- Cross pin on which a suction pad rocks under its arm, on a glass lifter.
- Holes: 12 mm, reamed, through the arm and the pad's two cheeks.
- The arm is 50.8 mm wide with 4 mm walls. The cheeks stand outside it, from 27.3 to 37.7 mm either side of the middle at the pin's height. Their faces lean 2°, so they are thicker below.
- The pad must stay free to rock ±4° however hard the fastening is tightened.
- Fitted and removed with ordinary spanners; an M10 lock nut is the standard on this machine.
- 2 kN across the pin, shared by both sides. Rain.
- 1,200 a year.

An ordinary bolt would squeeze the cheeks onto the arm and stop the pad rocking. So this is a shoulder bolt: the plain part is 77.2 mm long, the cheeks measure 75.3 mm across at the pin and 76 mm at the lower rim of its head, and the M10 nut locks against the shoulder with about 1 mm left free.

At 11.9 mm diameter the pin turns easily in the reamed holes. Each side carries 1 kN from the arm's wall to a cheek about 9 mm away, so bending is 9 N m / 165 mm³ = 55 MPa, and C45 needs no hardening.

I turn it from bar. The 20 mm head is 5 mm thick with two flats 17 mm apart for a spanner. The thread is 15 mm long, with a relief at the shoulder so that the nut seats fully. Zinc protects it.

The model, in build123d:

```python
"""Pad pin. The nut tightens on its shoulder, so the pad stays free to rock."""

from build123d import *

THREAD_RELIEF = {8: (6.2, 2), 10: (7.9, 2.5), 35: (32.7, 2.5)}
PAD_PIN_D = 11.9
PAD_PIN_GRIP = 77.2
PAD_PIN_HEAD_D = 20
PAD_PIN_FLATS = 17
PAD_PIN_HEAD = 5
PAD_PIN_END = 15
SUB, MIN_Z = Mode.SUBTRACT, (Align.CENTER, Align.CENTER, Align.MIN)


def drum(d, z0, z1, mode=Mode.ADD):
    """A cylinder along z at the current locations."""
    with Locations((0, 0, z0)):
        Cylinder(d / 2, z1 - z0, align=MIN_Z, mode=mode)


def block(x, y, z0, z1, mode=Mode.ADD):
    with Locations((0, 0, z0)):
        Box(x, y, z1 - z0, align=MIN_Z, mode=mode)


def threaded_end(d, length):
    """A stud up from the current locations, with a relief at its shoulder."""
    neck, width = THREAD_RELIEF[d]
    drum(neck, 0, width)
    drum(d, width, length)


def rims(builder, *circles):
    """The round edges about z with these diameters and heights."""
    edges = builder.edges().filter_by(GeomType.CIRCLE)
    return [e for e in edges for d, z in circles if abs(2 * e.radius - d) < 1e-3 and (e.arc_center - Vector(0, 0, z)).length < 1e-3]


with BuildPart() as pin:
    drum(PAD_PIN_HEAD_D, -PAD_PIN_HEAD, 0)
    drum(PAD_PIN_D, 0, PAD_PIN_GRIP)
    with Locations((0, 0, PAD_PIN_GRIP)):
        threaded_end(10, PAD_PIN_END)
    chamfer(rims(pin, (PAD_PIN_HEAD_D, -PAD_PIN_HEAD), (10, PAD_PIN_GRIP + PAD_PIN_END)), 1)
    with GridLocations(0, PAD_PIN_FLATS + PAD_PIN_HEAD_D, 1, 2):
        block(PAD_PIN_HEAD_D, PAD_PIN_HEAD_D, -PAD_PIN_HEAD, 0, SUB)

result = pin.part
```
